- The conductor of a 550 W, two-pole induction motor's rotor: it carries the induced current that makes 1.8 N m.
- Sits in a steel core 57.4 mm in finished diameter and 70 mm long, on an 18 mm shaft. The laminations can be punched to suit the conductor.
- Peak field in the air gap is 0.63 T; the steel between conductors should stay near 1.7 T.
- Stator: 24 slots. Its end turns begin at radius 30.2 mm.
- Free room beyond each end of the core: 17 mm.
- 50 or 60 Hz; low slip is wanted.
- Yearly quantity: 10,000.

Bars and end rings must be one conductor without joints, so the cage is die cast straight through the core's slots.

It has 18 bars. Each tapers inward, which leaves steel teeth of an even 3.9 mm; they carry about 1.7 T. The bars twist by 15° over the core, one stator slot, to smooth the torque.

A bar's section is 38 mm². With 18 bars and two poles a ring carries 1 / (2 sin 10°) = 2.9 times a bar's current. Each ring is therefore 8 mm high with about 108 mm², which gives the same current density. At 28.3 mm radius it clears the end turns.

The alloy is A380, and that is the weak point. It conducts only about 0.38 times as well as 99.7% aluminium (23% IACS against 61%), so the slip is about 2.7 times as great. The purer melt should replace it before the motor is rated.

The part in build123d (millimetres):

```python
"""Rotor cage."""

from functools import cache
from build123d import *

CORE_H = 70
BARS = 18
CAGE_R = 22.8
SKEW = 15
END_RING = 8
CAGE_BAR = [(19.2, 1.4), (25.5, 2.5)]  # place and radius of its two ends; the teeth between are 3.9 wide and carry 1.7 T


def turned(*outline):
    """A body of revolution from its (radius, height) corners."""
    with BuildPart() as body:
        with BuildSketch(Plane.XZ):
            Polygon(*outline, align=None)
        revolve(axis=Axis.Z)
    return body.part


@cache
def cage_bar():
    with BuildSketch() as section:
        for place, r in CAGE_BAR:
            with Locations((place, 0)):
                Circle(r)
        make_hull()
    return Solid.extrude_linear_with_rotation(section.face(), (0, 0, 0), (0, 0, CORE_H), SKEW)


def end_ring():
    return turned((CAGE_R - 8.5, 0), (CAGE_R + 5.5, 0), (CAGE_R + 5.1, -END_RING), (CAGE_R - 8, -END_RING))


with BuildPart() as cage:
    add(end_ring())
    mirror(about=Plane.XY.offset(CORE_H / 2))
    with PolarLocations(0, BARS):
        add(cage_bar())

result = cage.part
```
